Job: trim the tail of a nylon cable tie, up to 9 x 2.5 mm, with an expected peak of 300 N. Measure from the front edge of the tail's opening, on the underside of the steel plate above; x runs rearward, z up.

The opening is 4 mm long and 10 mm wide, and the tail is sheared against its front edge. The blade slides on that underside, held by two fixed rivets with 3.8 mm shanks at x = 15.5 and 24.5, whose heads leave 1.6 mm under the plate. A 7 mm roller pushes it 5 mm forward. At rest the roller's front is at x = 41.75 and its axis 3.1 mm below the plate, sinking to 4.4 mm. A return spring of 1.2 mm wire, with a hook 2.9 mm wide in the throat, pulls rearward with up to 45 N at x = 41, z = -11.5. The rivets mustn't take the thumb's force. Expect damp; 20,000 a year.

The blade needs a hard edge and a bent end, so it is stamped and bent soft from 1.5 mm C45, then hardened and ground. Grinding takes 0.1 mm off the flat side, and the remaining 1.4 mm runs under the rivet heads with 0.2 mm of play. The blade is then blackened and runs in grease, to keep rust off in the damp.

The edge starts 0.1 mm behind the opening and ends 0.9 mm past its front. It is straight and 12.5 mm wide, so the plate beside the 10 mm opening carries it all the way across. The 25° bevel is on the underside, which leaves the flat side to shear against the plate.

One slot, 4 x 19 mm, takes both rivets and keeps 0.6 mm spare at each end of the stroke.

The rear is bent down as a heel for the roller. Beside the slot the push bends it at about 300 x 3.7 / (8.5 x 1.4² / 6) = 400 MPa. Two notches below leave a neck 3.5 mm wide for the spring's hook.

CAD program (CadQuery, mm):

```python
"""Blade."""

from math import asin, cos, radians, sin, tan
import cadquery as cq


def turned(point, angle, origin=(0, 0)):
    """Where a point (x, z) lies when its frame is raised by angle and set at origin."""
    c, s = cos(radians(angle)), sin(radians(angle))
    return origin[0] + point[0] * c - point[1] * s, origin[1] + point[0] * s + point[1] * c


INLET_L = 4
CORNER = 0.8
PIN_PLAY = 0.2
LEVER_ANGLE = 21  # at rest, between the thumb lever's back and the upper handle's x axis
SHEAR_EDGE, TRACK_TILT = (-64, 2.7), 4  # the opening's front edge in the upper handle's frame, as is LEVER_PIN; the blade's track falls from it toward the roller
BLADE_TRAVEL = 5
DRIVE_ARM = 14.3  # from the lever pin to the drive pin
ROLLER_D = 7
LEVER_PIN = (-24.2, 9.8)
DRIVE_PIN = turned((0, -DRIVE_ARM), LEVER_ANGLE, LEVER_PIN)
BLADE_T, BLADE_W, BLADE_R, BLADE_BEVEL = 1.5, 12.5, 2.25, 25
BLADE_GROUND = 0.1
BLADE_TOP = -0.05
BLADE_RAW = BLADE_TOP + BLADE_GROUND
BLADE_EDGE = INLET_L + 0.1  # straight and wider than the inlet, so the lands beside it carry the edge all the way across
HEEL_X = turned((DRIVE_PIN[0] - SHEAR_EDGE[0], DRIVE_PIN[1] - SHEAR_EDGE[1]), TRACK_TILT)[0] - ROLLER_D / 2
GUIDES, GUIDE_SLOT = (15.5, 24.5), 4
GUIDE_SPARE = 0.6  # at each end of the slot, so that the rivets never take the thumb's force
SLOT_ENDS = (GUIDES[0] - GUIDE_SPARE + PIN_PLAY / 2, GUIDES[1] + BLADE_TRAVEL + GUIDE_SPARE - PIN_PLAY / 2)
NECK_Z, NECK_W, NECK_L = -11.5, 3.5, 3  # two notches in the heel take the return spring's hook, as high as the roller allows
HEEL_END = NECK_Z - NECK_L / 2 - 2

# The bend's two arcs share one centre; grinding the top flat takes the start off the outer one
BEND_R = BLADE_R + BLADE_T
BEND_X, BEND_Z = HEEL_X - BEND_R, BLADE_RAW - BEND_R
GROUND_ANGLE = asin((BLADE_TOP - BEND_Z) / BEND_R)


def on_bend(radius, angle):
    """The point (x, z) on an arc of the bend, at an angle in radians from +x."""
    return BEND_X + radius * cos(angle), BEND_Z + radius * sin(angle)


blade = (
    cq.Workplane("XZ")
    .moveTo(BLADE_EDGE, BLADE_TOP)
    .lineTo(*on_bend(BEND_R, GROUND_ANGLE))
    .threePointArc(on_bend(BEND_R, GROUND_ANGLE / 2), (HEEL_X, BEND_Z))
    .lineTo(HEEL_X, HEEL_END)
    .lineTo(HEEL_X - BLADE_T, HEEL_END)
    .lineTo(HEEL_X - BLADE_T, BEND_Z)
    .threePointArc(on_bend(BLADE_R, radians(45)), (BEND_X, BLADE_RAW - BLADE_T))
    .lineTo(BLADE_EDGE + (BLADE_T - BLADE_GROUND) / tan(radians(BLADE_BEVEL)), BLADE_RAW - BLADE_T)
    .close()
    .extrude(BLADE_W / 2, both=True)
    .edges("|X").edges("<Z").fillet(CORNER)
)

guide_slot = (
    cq.Workplane("XY", origin=(sum(SLOT_ENDS) / 2, 0, BLADE_TOP))
    .slot2D(SLOT_ENDS[1] - SLOT_ENDS[0] + GUIDE_SLOT, GUIDE_SLOT)
    .extrude(-BLADE_T)
)

blade_notches = (
    cq.Workplane("YZ", origin=(HEEL_X, 0, NECK_Z))
    .rarray(NECK_W + BLADE_W, 1, 2, 1)
    .slot2D(BLADE_W, NECK_L)
    .extrude(-BLADE_T)
)

result = blade.cut(guide_slot).cut(blade_notches)
```
